Each side of our disinfection tower has a single UV-C lamp. Alone it gives about 156 µW/cm² at 1 m, and we need 250. Design the mirror behind it.

Take distances outward from the tower's axis and heights from the lower plate. The lamp is a pair of upright 17.5 mm tubes, side by side at 20 mm pitch, their axes 126 mm out. A spring clip steadies them: it needs an M3 fixing 478 mm up, on a face 98 mm out. The window is 114 mm wide and begins about 150 mm out. A second plate lies 553 mm above the lower one, and each has a 4.5 mm hole 86 mm out for fixing the mirror. A fan fills the space up to 70 mm out.

Assume that the mirror returns half of the UV. The mirror gets hot, and is wiped. Yearly need: 600.

Light reflected straight back runs into the lamp, which is 37.5 mm wide. The flat back is therefore only 34 mm wide and mainly carries the clip. On each side a facet turned 30 degrees shows a whole image of the lamp beside it. The image is turned 60 degrees, so one tube hides part of the other: 27.4 mm of glass shows instead of 35, or 0.78. It also lies 57 mm further back, which takes a tenth. Two such images at half brightness add 0.78 x 0.9 = 0.7 of the lamp: 156 x 1.7 = 265 µW/cm² on paper, only 6% above the need, to be measured. A steeper facet follows at each side, and the mouth ends 116 mm wide, close to the window's 114.

Five flat facets need only four bends in 1 mm sheet. Pure aluminium 1050 reflects UV-C well and takes a polish. The anodised film is kept to 5 µm, because it absorbs at 254 nm.

A 20 mm tab folds back at each end, 553 mm apart overall, with a hole for an M4 clinch nut over the plate's hole. Notches beside the tabs let them fold separately from the facets.

The part in OpenSCAD (millimetres):

```openscad
// Narrow reflector. Its flat face lies on y = 0, 98 out from the tower's axis, and -y points outward; z = 0 is the top of the lower plate.

$fn = 96;
eps = 0.01;

// clinch nuts by thread: hole
CLINCH_3 = 4.2;
CLINCH_4 = 5.4;

// top of the lower plate and underside of the upper one, above the ground, as is CLIP_Z
BAY_FLOOR_Z = 507;
CEILING_Z = 1060;
CORE_H = CEILING_Z - BAY_FLOOR_Z;
MIRROR_T = 1;
TAB = [20, 20];
TAB_SCREW_Y = 12;
CLIP_Z = 985;

facets = [[17, 0], [48, 18], [58, 48]];  // x, depth
lamps = [0];  // the lamp and two images of it, each adding about a third: about 265

mid = MIRROR_T / 2;
line = [
    for (i = [len(facets) - 1 : -1 : 0]) [-facets[i][0], mid - facets[i][1]],
    for (f = facets) [f[0], mid - f[1]]
];

// Unit normal to the left of the way from a to b.
function normal(a, b) = [a[1] - b[1], b[0] - a[0]] / norm(b - a);

// Points of the bend at p, between normals a and b, on the skin of side s.
function bend(p, a, b, t, r, s) =
    let (
        turn = atan2(a[0] * b[1] - a[1] * b[0], a * b),
        side = sign(turn),
        centre = p + side * (r + t / 2) * (a + b) / (1 + a * b),
        radius = r + t / 2 - side * s * t / 2,
        start = atan2(a[1], a[0]),
        steps = ceil(abs(turn) / 360 * $fn)
    )
    [for (i = [0 : steps])
        let (angle = start + turn * i / steps)
        centre - side * radius * [cos(angle), sin(angle)]];

// One skin of the folded sheet, from end to end.
function skin(points, t, r, s) =
    let (
        n = len(points),
        normals = [for (i = [0 : n - 2]) normal(points[i], points[i + 1])]
    )
    concat(
        [points[0] + normals[0] * s * t / 2],
        [for (i = [1 : n - 2])
            for (q = bend(points[i], normals[i - 1], normals[i], t, r, s)) q],
        [points[n - 1] + normals[n - 2] * s * t / 2]
    );

// The section of a sheet folded along this centre line; the inside radius is one thickness.
module folded(points, t) {
    right = skin(points, t, t, -1);
    left = skin(points, t, t, 1);
    polygon(concat(right, [for (i = [len(left) - 1 : -1 : 0]) left[i]]));
}

module mirror_sheet() {
    difference() {
        union() {
            difference() {
                translate([0, 0, mid])
                    linear_extrude(CORE_H - MIRROR_T)
                        folded(line, MIRROR_T);
                // reliefs beside the tabs
                for (z = [0, CORE_H])
                    translate([0, 0, z])
                        cube([TAB[0] + 4, 4 * MIRROR_T, 8], center = true);
            }
            rotate([90, 0, 90])
                linear_extrude(TAB[0], center = true)
                    folded([[TAB[1], mid], [mid, mid], [mid, CORE_H - mid], [TAB[1], CORE_H - mid]], MIRROR_T);
        }
        translate([0, TAB_SCREW_Y, -eps])
            cylinder(d = CLINCH_4, h = CORE_H + 2 * eps);
        for (x = lamps)
            translate([x, -eps, CLIP_Z - BAY_FLOOR_Z])
                rotate([-90, 0, 0])
                    cylinder(d = CLINCH_3, h = 2 * MIRROR_T + eps);
    }
}

mirror_sheet();
```
